We need six small lugs a year, all to one drawing, for a bed-testing frame. Each is welded by one edge to the side of a steel tube.

Four of them hold the bed's side fences. A fence board, 100 wide and 19 thick, lies flat against the lug with its near edge at the tube's face. Two M6 countersunk bolts go through its centre line, 50 from the tube and 40 apart. The bed may push a fence outwards with 445 N, 290 above the middle of its two lugs. People walk past the outer side.

The other two lie flat on a timber 70 wide and take two 5 mm wood screws in the same places.

Each fence lug takes half of 445 N x 0.29 m, about 65 N m, and this twists the plate where it stands out from the tube. In a plate 80 wide and 10 thick that is roughly 26 MPa, easy for S235, which also welds well.

The lug is an 80 mm square, laser cut. It reaches 30 mm past the bolts, and the 80 mm edge gives a long weld. This runs along the countersunk side only, as a bead on the other side would hold the board off the lug. Two 6.6 mm holes lie 50 from that edge and 40 apart. They are drilled and countersunk to 13.6 mm, so the M6 heads lie flush and catch nobody's leg. The plate itself stands 10 mm proud of the board, where square corners would catch one. So its two free corners are cut to a 10 mm radius, and the edges of its outer face are broken by 1 mm, all but the welded one. The countersink is 3.5 mm deep and leaves 6.5 mm of plate under it. The wood screws' heads sink into the same holes, so one drawing serves all six. The lugs are enamelled with the frame.

The part in CadQuery (millimetres):

```python
"""Screw lug."""

import cadquery as cq

SIDES = (-1, 1)
CLEAR = {4: 4.5, 5: 5.5, 6: 6.6, 8: 9, 10: 11, 12: 13, 16: 17}

BOARD_W = 100
LUG_Z, LUG_T = (105, 145), 10  # heights of a fence lug's two bolts above the floor, and the lug's thickness
LUG_R, LUG_BREAK = 10, 1  # for the legs of those who walk past: radius of the free corners, and chamfer round the outer face

result = (
    cq.Workplane("XY")
    .box(80, 80, LUG_T, centered=(False, True, False))
    .edges("|Z and >X")
    .fillet(LUG_R)
    .faces(">Z")
    .edges("not <X")
    .chamfer(LUG_BREAK)  # all but the welded edge, at x = 0
    .faces(">Z")
    .workplane(origin=(0, 0, 0))
    .pushPoints([(BOARD_W / 2, s * (LUG_Z[1] - LUG_Z[0]) / 2) for s in SIDES])
    .cskHole(CLEAR[6], 13.6, 90)
)
```
